- Roof of a small camera cage on a drone; the video transmitter hangs from it.
- Datum: aircraft centre, x forward, y left.
- Stands on four M2 spacers at x 25.5 and 67.5, y ±13.
- Transmitter below: 28 g, 12 W, centred at x 46.5, M1.6 threads 4 mm deep on a 25.5 mm square. A 20 mm square of M1.6 holes on the same centre is also wanted.
- At the rear an antenna socket, 7.6 mm across, rises at x 16, y 0, with leads in front of it.
- At the front a camera 20 mm wide swings up about x 83.5, between soft cheeks that reach y ±12.6. The pivot lies 4.5 mm below the roof's underside. The camera tilts from level to 44° and wears a hood 24 mm wide, which begins 5.8 mm ahead of the pivot.
- Crash load from the transmitter: about 8 N.
- Rented out, flown outdoors; no carbon laminate in stock; 2,000 a year.

This plate sits highest, so I keep it light: 1.5 mm 7075-T6, routed in one set-up from below, tumbled and anodised. Screws 5 mm long then enter 3.5 mm of the transmitter's 4 mm threads.

The rear edge is cut back between two horns to leave the antenna and its leads free. At the front two more horns run to x 85.2 over the cheeks. Their inner edges lie at y 10.4, 0.4 mm outside the camera, which swings up between them. The hood is too wide for that and stays ahead of their tips; at 44° it clears them by 0.4 mm, so they can't be longer.

A long window over the transmitter takes out weight and bares part of its top to the air. Pockets 0.7 mm deep leave 0.8 mm floors, away from the screw holes. Both hole squares are drilled 1.8 mm, and the spacer holes 2.2.

The model, in build123d:

```python
"""Upper cage plate."""

from build123d import *

UPPER_T = 1.5
POCKET_FLOOR = 0.8  # left over the pockets in the underside, which lies at z = 0
M2_CLEAR = 2.2
M16_CLEAR = 1.8
SPACER_X = (25.5, 67.5)
SPACER_Y = 13
UNIT_X = 46.5
UNIT_PITCH = 25.5
SPARE_PITCH = 20
TOP_EDGE = [(71, 10.4, 1.5), (85.2, 10.4, 0.8), (85.2, 12.2, 0.8), (76, 17.3, 15), (66, 19.8, 8), (57, 14.3, 18), (38, 14.3, 18), (27.5, 18, 6), (20.8, 15.5, 3.5), (21.8, 9.6, 2.5), (30, 6, 7)]
TOP_WINDOW = [(62, 7.4, 3), (50, 6, 20), (37.3, 6.6, 3)]
TOP_POCKETS = [
    [(31, -10, 1.5), (34.4, -10, 1.5), (36.3, -5, 3), (36.3, 5, 3), (34.4, 10, 1.5), (31, 10, 1.5)],
    [(38.4, 7.4, 1.5), (54.6, 7.4, 1.5), (54.6, 13.3, 1.5), (38.4, 13.3, 1.5)],
    [(63, -9.5, 1.5), (70, -9.5, 2.5), (70, 9.5, 2.5), (63, 9.5, 1.5)],
]


def both_sides(half):
    """The corners of a whole outline from those of its left half."""
    return half + [(x, -y, r) for x, y, r in half[::-1] if y]


def rounded(corners, plane=Plane.XY):
    """A sketch from corners (x, y, radius)."""
    with BuildSketch(plane) as sketch:
        with BuildLine():
            FilletPolyline(*[c[:2] for c in corners], radius=[c[2] for c in corners], close=True)
        make_face()
    return sketch.sketch


def pocket_shape(pockets):
    """All pockets of a plate, from those on its left and those across its middle."""
    with BuildSketch() as shape:
        for corners in pockets:
            add(rounded(corners))
            if all(y > 0 for _, y, _ in corners):
                add(rounded([(x, -y, r) for x, y, r in corners]))
    return shape.sketch


SPACERS = [(x, s * SPACER_Y) for x in SPACER_X for s in (1, -1)]
UNIT_SCREWS = [(UNIT_X + a * UNIT_PITCH / 2, b * UNIT_PITCH / 2) for a in (1, -1) for b in (1, -1)]
SPARE_HOLES = [(a * SPARE_PITCH / 2, b * SPARE_PITCH / 2) for a in (1, -1) for b in (1, -1)]


def upper_plate_shape():
    with BuildSketch() as shape:
        add(rounded(both_sides(TOP_EDGE)))
        add(rounded(both_sides(TOP_WINDOW)), mode=Mode.SUBTRACT)
    return shape.sketch


with BuildPart() as plate:
    extrude(upper_plate_shape(), UPPER_T, dir=(0, 0, 1))
    extrude(pocket_shape(TOP_POCKETS), UPPER_T - POCKET_FLOOR, dir=(0, 0, 1), mode=Mode.SUBTRACT)
    with Locations(*SPACERS):
        Hole(M2_CLEAR / 2)
    with Locations(*UNIT_SCREWS, *[(UNIT_X + x, y) for x, y in SPARE_HOLES]):
        Hole(M16_CLEAR / 2)

result = plate.part
```
